A pivot of our palletizing arm has a forked link round a lug with two taper roller bearings. A headed pin comes in from one side. You design what closes the other side, supports that ear and presses on the bearing.

Measured from the pivot's centre along its axis:
- bearing inner ring, 55 mm bore with its corners rounded by 1.5: its back at 43
- rubber seal lip, 65 mm, running between 45 and 55
- ear: 65 mm bore, from 58 to 100
- pin: 55 mm across, ends at 90, with an M16 thread 32 deep in its end
- peelable shim on the ear's outer face: 65 × 80, up to 1 thick

The ear carries up to 60 kN across the axis. The stack is clamped with about 120 kN. Outside there is cement dust. Four pivots on each of 400 arms a year need one.

One turned sleeve with a closed end does all three jobs. It slides over the pin with a 55.1 mm bore, fills the ear at 65 mm, and its nose reaches the inner ring at 43 mm. The same 65 mm surface is the seal's track.

The wall is only 4.9 mm thick and takes the full clamping force, so the material is tempered 42CrMo4. The ring's rounded corner leaves the nose 555 mm² to press on, from 58 to 63.8 mm across, where 120 kN is 216 MPa. The ear's 60 kN spreads over 65 × 42 mm, or 22 MPa.

The closed end is 16 mm thick and has a 17.5 mm hole for an M16 screw into the pin. It stops 2 mm short of the pin's end, so the screw always draws the nose against the bearing and never bottoms on the pin.

An 80 mm head lies on the shim, which is peeled until the fork is lightly nipped. With the head's underside at 101, the full 1 mm shim only just fills the gap to the ear, and peeling can only loosen the fork. So the underside is at 100.4: a nip of 0.1 takes a 0.5 mm shim, and the other 0.5 mm is left for the scatter of bearings and fork. The head's outer edge has a 2 mm chamfer.

The model, in build123d:

```python
"""Pivot cap."""

from math import acos, sin, tan
from build123d import *

CLEARANCE = {3: 3.4, 4: 4.5, 5: 5.5, 6: 6.6, 8: 9, 10: 11, 12: 13.5, 14: 15.5, 16: 17.5, 20: 23}
FORK_HALF = 100
PIN_HEAD_D, PIN_HEAD, PIN_SEAT_D = 80, 8, 65
PIVOT_SHIM, PIVOT_NIP = 1, 0.1  # the shim is peeled until the two heads nip the fork by this much
TAPER_BORE = 55
TAPER_WIDTH = 27
TAPER_SEAT = 16


def joined(runs):
    """A face from corners in turn, each one point or the three points of an arc."""
    edges = []
    for run, following in zip(runs, runs[1:] + runs[:1]):
        if len(run) == 3:
            edges.append(Edge.make_three_point_arc(*run))
        if (following[0] - run[-1]).length > 1e-6:
            edges.append(Edge.make_line(run[-1], following[0]))
    face = Face(Wire(edges))
    return face if face.normal_at().Z > 0 else -face


def outline(corners):
    """A face from corners (x, y) or (x, y, radius)."""
    points, runs = [Vector(*c[:2]) for c in corners], []
    for k, (corner, point) in enumerate(zip(corners, points)):
        if not any(corner[2:]):
            runs.append([point])
            continue
        back, on = (points[k - 1] - point).normalized(), (points[(k + 1) % len(points)] - point).normalized()
        half, radius = acos(back.dot(on)) / 2, corner[2]
        runs.append([point + back * radius / tan(half), point + (back + on).normalized() * radius * (1 / sin(half) - 1), point + on * radius / tan(half)])
    return joined(runs)


SLIP = 0.02  # a sliding fit takes this off the shaft's radius
CONE_BACK, PIN_END = TAPER_SEAT + TAPER_WIDTH, FORK_HALF - 10
CAP_UNDER = FORK_HALF + PIVOT_SHIM / 2 - PIVOT_NIP  # half the shim is left for the scatter of bearings and fork
PIVOT_CAP_PROFILE = [(TAPER_BORE / 2 + 0.6, CONE_BACK), (PIN_SEAT_D / 2 - 0.6, CONE_BACK), (PIN_SEAT_D / 2 - SLIP, CONE_BACK + 1), (PIN_SEAT_D / 2 - SLIP, CAP_UNDER),
                     (PIN_HEAD_D / 2, CAP_UNDER), (PIN_HEAD_D / 2, FORK_HALF + PIN_HEAD - 2), (PIN_HEAD_D / 2 - 2, FORK_HALF + PIN_HEAD), (CLEARANCE[16] / 2, FORK_HALF + PIN_HEAD),
                     (CLEARANCE[16] / 2, PIN_END + 2), (TAPER_BORE / 2 + 0.05, PIN_END + 2), (TAPER_BORE / 2 + 0.05, CONE_BACK + 1)]
profile = PIVOT_CAP_PROFILE

with BuildPart() as part:
    revolve(Plane.XZ * outline(profile), Axis.Z)

result = part.part
```
